We need the front end of a servomotor, which bolts it to the customer's machine and holds the front bearing. Depths are in mm from the mounting face.
- Machine: spigot 102 j6, 2.5 high; four M6 on circle 130 at 45°.
- Motor housing: seat at depth 9, bore 137 H7, sealed by an O-ring of 1.5 cord; four M3 pan screws on circle 146 at 0°.
- Shaft seal: 32 across, from −1.5 to 3.5.
- Steel ball bearing: 52 across, from 8 to 23. Its outer ring must slide, with a wave washer 2.4 high in front of it.
- Rotor: turns behind, from depth 15.5; its recess is 60 across and 24 deep from the datum.

The bearing brings 933 N radially, and the motor's torque peaks at 13.5 N m. Parts here run 80 K above room temperature, in spray. Yearly need: 2,000.

The bearing has to slide yet not rattle when hot. An aluminium bore would grow about 11 × 10⁻⁶ × 52 × 80 = 0.05 mm more than the steel ring, so the flange is C45, turned from a slice of bar in two chuckings and then drilled and tapped.

The bearing's boss is 58 mm across. That leaves a 3 mm wall and 1 mm to the rotor's recess. The register ends at depth 14, 1.5 mm before the rotor.

The O-ring groove starts at depth 10.5, behind the outer edges of the M6 holes. Those are therefore blind, with 7 mm of thread, and their drill points end where the groove begins. A countersink leads each screw in.

The rim is stepped back 4.5 mm from the mounting face. The M3 heads sink into 6 mm bores there, just below the rim's face, with 2 mm of steel under them.

The model, in CadQuery:

```python
"""Front flange."""

import math
import cadquery as cq

SPIGOT_D, SPIGOT_H = 102, 2.5  # centring spigot, j6
FACE_D, STEP_Z = 138, 4.5  # raised mounting face
FLANGE_D, FLANGE_Z = 154, 9
MOUNT_PCD, MOUNT_THREAD, MOUNT_DEPTH = 130, 6, 7
MOUNT_SINK_D = 6.8  # countersink of the mounting holes
RIM_PCD = 146
RIM_BORE_D = 6
RIM_SEAT_Z = 7
REGISTER_D, REGISTER_Z = 137, 14  # H7/g6 in the housing
FRONT_BOSS_D = 58  # round the bearing
SEAL_D, SEAL_W, SEAL_Z = 32, 5, -1.5  # H8 bore for a lip seal
SEAL_STOP_D = 29
BEARING_D = 52
BEARING_W = 15
FRONT_BEARING_Z = 8
WAVE_H = 2.4
SLIP = 0.04
PRESS = 0.01
LEAD_IN = 0.5
EDGE = 0.3
GROOVE_W = 2
GROOVE_H = 1.15
GROOVE_LAND = 1.5
PITCH = {2.5: 0.45, 3: 0.5, 4: 0.7, 5: 0.8, 6: 1}  # ISO 261
CLEARANCE = {3: 3.4, 5: 5.5}  # ISO 273
SMALL = 3
PILOT_Z = FRONT_BEARING_Z + BEARING_W


def sin(angle):
    return math.sin(math.radians(angle))


def cos(angle):
    return math.cos(math.radians(angle))


def tan(angle):
    return math.tan(math.radians(angle))


def polar(radius, angle):
    return radius * cos(angle), radius * sin(angle)


def circle_of(diameter, count, start=0):
    return [polar(diameter / 2, start + 360 * k / count) for k in range(count)]


MOUNT_HOLES = circle_of(MOUNT_PCD, 4, 45)
RIM_HOLES = circle_of(RIM_PCD, 4)


def turned(points):
    """Solid of revolution about the Z axis from (radius, z) points."""
    return cq.Workplane("XZ").polyline(points).close().revolve(360, (0, 0, 0), (0, 1, 0))


def o_ring_groove(diameter, z):
    """The groove in a spigot, from depth z rearward."""
    bottom, top = diameter / 2 - GROOVE_H, diameter / 2
    return turned([(top, z), (bottom, z), (bottom, z + GROOVE_W), (top, z + GROOVE_W)])


def tapped(size, depth, sink_d):
    """Blind countersunk tapped hole, drilled two pitches deeper than the thread, which ends in the drill's point."""
    thread, drill, sink = size / 2, (size - PITCH[size]) / 2, sink_d / 2
    drill_depth = depth + 2 * PITCH[size]
    return turned([
        (0, 0), (sink, 0), (thread, sink - thread), (thread, depth),
        (drill, depth), (drill, drill_depth), (0, drill_depth + drill / tan(59))])


def flange_profile():
    """(radius, z) runs of the flange, each from the face that it is turned from: front, seal bore, rear, bearing bore."""
    register, rim, face, spigot, c = (REGISTER_D - SLIP) / 2, FLANGE_D / 2, FACE_D / 2, SPIGOT_D / 2, LEAD_IN
    seal, stop, bore, boss = SEAL_D / 2, SEAL_STOP_D / 2, (BEARING_D + 2 * PRESS) / 2, FRONT_BOSS_D / 2
    return (
        [(spigot - c, -SPIGOT_H), (spigot, c - SPIGOT_H), (spigot, 0), (face - EDGE, 0), (face, EDGE), (face, STEP_Z), (rim - EDGE, STEP_Z), (rim, STEP_Z + EDGE)],
        [(seal + c, -SPIGOT_H), (seal, 2 * c - SPIGOT_H), (seal, SEAL_Z + SEAL_W), (stop, SEAL_Z + SEAL_W)],
        [(boss - c, PILOT_Z), (boss, PILOT_Z - c), (boss, REGISTER_Z), (register - c, REGISTER_Z), (register, REGISTER_Z - c), (register, FLANGE_Z),
         (rim - EDGE, FLANGE_Z), (rim, FLANGE_Z - EDGE)],
        [(bore + c, PILOT_Z), (bore, PILOT_Z - c), (bore, FRONT_BEARING_Z - WAVE_H), (stop, FRONT_BEARING_Z - WAVE_H)])


front, seal_bore, rear, bearing_bore = flange_profile()
flange = turned(front + rear[::-1] + bearing_bore + seal_bore[::-1])
flange = flange.cut(o_ring_groove(REGISTER_D, FLANGE_Z + GROOVE_LAND))

mount_hole = tapped(MOUNT_THREAD, MOUNT_DEPTH, MOUNT_SINK_D)
for x, y in MOUNT_HOLES:
    flange = flange.cut(mount_hole.translate((x, y, 0)))

rim_seats = cq.Workplane("XY").workplane(offset=RIM_SEAT_Z).pushPoints(RIM_HOLES)
flange = flange.cut(rim_seats.circle(RIM_BORE_D / 2).extrude(-RIM_SEAT_Z, combine=False))
rim_seats = cq.Workplane("XY").workplane(offset=RIM_SEAT_Z).pushPoints(RIM_HOLES)
flange = flange.cut(rim_seats.circle(CLEARANCE[SMALL] / 2).extrude(FLANGE_Z, combine=False))

result = flange
```
